This is the base for a ball screw unit that pushes a machine's bridge to and fro. Distances run from the screw's fixed shoulder: "behind" is toward the motor, "ahead" is along the screw.

- Lies across two frame rails, each 40 mm wide, centred 68 behind and 868 ahead, and is welded to them.
- The unit's mounting face is 39 mm above those rails, flat and in line with guide-rail seats on the same frame.
- M5 screws at 22 mm either side of the axis: 5, 44 and 60 behind, 906 ahead. M3 screws at 12.5 mm either side: 15 and 887 ahead.
- Bearing blocks are 60 mm wide, the motor bracket 64. From 69 behind, the bracket reaches 9 mm below the mounting face.
- Thrust up to 1,343 N, 23 mm above the face.
- 120 a year, indoors.

Welding pulls the frame out of true, so the mounting face has to be cut afterwards. I start from S235 rectangular tube, 80 x 40 x 6 mm, sawn to 998 mm and welded in. The top is then milled down by 1 mm in the same setting as the rail seats, which brings it to 39 mm, and it's masked from paint.

The wall must hold threads. After milling, 5 mm is left, one diameter for M5. The thrust tips the fixed bearing block about its edge, 11 mm from its two screws: 1,343 × 23 / 11 / 2 = 1.4 kN each, which M5 in 5 mm of steel carries.

The 80 mm width leaves 8 mm beside the motor bracket. The bed ends 68 mm behind the shoulder, because the bracket drops below the face from 69. That still gives it 20 mm of bearing on the rear frame rail.

CAD program (CadQuery, mm):

```python
"""Screw bed. The origin is the middle of the unmilled tube, and x runs toward the motor: the screw's fixed shoulder is at x = 431, the mounting face at z = 19."""

import cadquery as cq

BED, BED_Y, BED_SKIM = (80, 40, 6), (70, 1068), 1
Y_TRAVEL = 750
Y_THREAD = Y_TRAVEL + 152
SUPPORT_BOLT = 22
FIXED_BOLT_Z = -5
FLOATING_L = 18
FLOATING_BACK = 5
SENSOR_BOLT, SENSOR_L, SENSOR_NEAR = 12.5, 14, 8
Y_FAR = Y_TRAVEL + 130
MOUNT_BOLT_Z = (-44, -60)


def support_holes(thread, far):
    """Where a screw unit's base is tapped, as (across, along): M5 for the bearing blocks, M3 for the switches."""
    blocks = [(s * SUPPORT_BOLT, z) for z in (FIXED_BOLT_Z, thread - FLOATING_BACK + FLOATING_L / 2) for s in (-1, 1)]
    return blocks, [(s * SENSOR_BOLT, z + SENSOR_L / 2) for z in (SENSOR_NEAR, far) for s in (-1, 1)]


Y_SHOULDER = 1000


def tube(width, height, wall, length):
    """Rectangular tube along x about the origin: width along y, height along z."""
    bore = cq.Workplane("XY").box(length, width - 2 * wall, height - 2 * wall).edges("|X").fillet(1)
    return cq.Workplane("XY").box(length, width, height).edges("|X").fillet(wall + 1).cut(bore)


blocks, switches = support_holes(Y_THREAD, Y_FAR)
mounts = [(s * SUPPORT_BOLT, z) for z in MOUNT_BOLT_Z for s in (-1, 1)]
shoulder = Y_SHOULDER - sum(BED_Y) / 2
length = BED_Y[1] - BED_Y[0]
top = BED[1] / 2 - BED_SKIM

skim = cq.Workplane("XY", origin=(0, 0, top)).box(length, BED[0], BED_SKIM, centered=(True, True, False))
result = (
    tube(*BED, length)
    .cut(skim)
    .copyWorkplane(cq.Workplane("XY", origin=(0, 0, top)))
    .pushPoints([(shoulder - z, u) for u, z in blocks + mounts])
    .hole(5, BED[2])
    .copyWorkplane(cq.Workplane("XY", origin=(0, 0, top)))
    .pushPoints([(shoulder - z, u) for u, z in switches])
    .hole(3, BED[2])
)
```
